- Catches condensation and small leaks inside a chiller and gathers them for a leak probe.
- Datum: upper face of the steel floor, under the front's middle; x right, y rear, mm.
- It lies on this floor. A sheet-metal leg front and rear leaves a gap from x = -24 to 84. The front frame's foot ends at y = 18, and the port flanges begin at y = 414.8.
- Drips come from a pump head at (-12, 70), hose tails at (68, 30) and (68, 70), two more at x = -12 and 30 near y = 140, and ports at x = -12, 30 and 68 near y = 400.
- The ports' 22 mm barrels reach forward to y = 408.8, with their undersides 9.8 above the floor. Ahead of them, lagged hoses hang down to 5.8 above it.
- Nuts of 8 mm diameter, 2 high, stand on the floor at (78, 60) and (78, 375).
- The probe, 24 x 12, sits at (9, 34).
- Water or 20% glycol, 10 to 60 °C; no load. 1,500 needed yearly.

One long tray covers every drip point, so water from the rear ports can reach the same probe as water from the pump. It gets there late: the bottom has no fall, and water stands about 3 deep on ABS before it spreads, so a leak at the rear can gather 0.1 L before the probe is wetted. To catch less than that, the designer of the wiring is asked for a second probe of the same size, wired in parallel, at (9, 380) with its long side fore and aft. The bottom is flat there, and a leak at the farthest port wets that probe after about 0.01 L. The tray measures 106 x 393 and clears the legs by 1 mm on each side.

The rim is 8.5 high, which leaves 1.3 under the port barrels. A rim of 9.5 would leave 0.3. That is too little, since the trimmed edge of a vacuum forming varies by about 0.5 and the glue lifts the tray a little more. The lagged hoses dip inside the rim without touching it. The inside is 7 deep and holds about 0.25 L round the hoses, enough for drips and a slow leak but not for a tank.

It is vacuum formed from 1.5 mm ABS. The shape is shallow and open and carries no load, and one simple tool makes it. For that process the walls lean 5°, the corners are rounded by up to 8 in plan, and the bottom edge has a radius of 3.5.

On the right, the edge runs straight and the bottom steps over the floor nuts. Notches round the nuts would end the inside at x = 71.5, but the 18 mm hose on the tail at (68, 70) reaches x = 77, so part of a leak there would land on the floor. With the straight edge the inside reaches x = 81.5. Over each nut the bottom is raised by 3, from x = 70 out to the edge. That clears the nuts by 1 and the lagging by at least 1.3. The sides of these steps slope at 45°, so the sheet is not drawn into a sharp pocket. The model leaves the edges of the steps sharp, also along the wall, where they interrupt the 3.5 radius; the tool must round them by about 1.5, the thickness of the sheet. Each step is 20 wide on top and 26 at its foot, which leaves room to set the tray down 5 ahead of its place and slide it back under the port barrels. Elsewhere the bottom stays flat, for the probe and for bonding to the floor.

The model, in FreeCAD:

```python
"""Drip tray. Lies under the pump head and every hose joint"""

import math

import FreeCAD as App
import Part
from FreeCAD import Vector

FEET = [(x, y) for x in (-78, 78) for y in (60, 375)]
OUT_X = 30
TRAY = (106, 393, 8.5)  # the rim leaves 1.3 under the port barrels
TRAY_Y = 216.5
TRAY_T = 1.5
STEP = (8, 26, 3)  # over a floor nut: reach to the left of its middle, width at the foot, height


def tray_plan(inset, z):
    """Outline of the tray at height z, with its rounded corners, moved inwards by inset."""
    x0, x1 = OUT_X - TRAY[0] / 2, OUT_X + TRAY[0] / 2
    y0, y1 = TRAY_Y - TRAY[1] / 2, TRAY_Y + TRAY[1] / 2
    points = [Vector(x, y, z) for x, y in ((x0, y0), (x1, y0), (x1, y1), (x0, y1))]

    corners = []
    for i, p in enumerate(points):
        u = (p - points[i - 1]).normalize()
        v = (points[(i + 1) % len(points)] - p).normalize()
        # inward normals of the two sides
        n1 = Vector(-u.y, u.x, 0)
        n2 = Vector(-v.y, v.x, 0)
        radius = 8
        centre = p + (n1 + n2) * (radius / (1 + n1.dot(n2)))
        middle = (n1 + n2).normalize()
        corners.append([centre + n * (inset - radius) for n in (n1, middle, n2)])

    edges = []
    for i, corner in enumerate(corners):
        edges.append(Part.Arc(*corner).toShape())
        edges.append(Part.LineSegment(corner[2], corners[(i + 1) % len(corners)][0]).toShape())
    return Part.Wire(edges)


def nut_step(x, y, inset):
    """What a step over a floor nut takes from the outside (inset 0) or hollow; open to the right."""
    sections = []
    for z in (-1, STEP[2] + inset):
        grow = inset * math.sqrt(2) - z  # 45 degree flanks
        x0, x1 = x - STEP[0] - grow, OUT_X + TRAY[0] / 2 + 5
        y0, y1 = y - STEP[1] / 2 - grow, y + STEP[1] / 2 + grow
        corners = [(x0, y0), (x1, y0), (x1, y1), (x0, y1), (x0, y0)]
        sections.append(Part.makePolygon([Vector(a, b, z) for a, b in corners]))
    return Part.makeLoft(sections, True, True)


def tray_form(inset):
    """Outside (inset 0) or hollow of the drip tray, which steps over the nuts of the feet."""
    taper = (TRAY[2] - inset) * math.tan(math.radians(5))
    form = Part.makeLoft(
        [tray_plan(inset + taper, inset), tray_plan(inset, TRAY[2])], True, True
    )
    bottom = [e for e in form.Edges if e.CenterOfMass.z < inset + 0.01]
    form = form.makeFillet(3.5 - inset, bottom)
    for x, y in FEET[2:]:
        form = form.cut(nut_step(x, y, inset))
    return form


tray = tray_form(0).cut(tray_form(TRAY_T))

result = tray
Part.show(result)
```
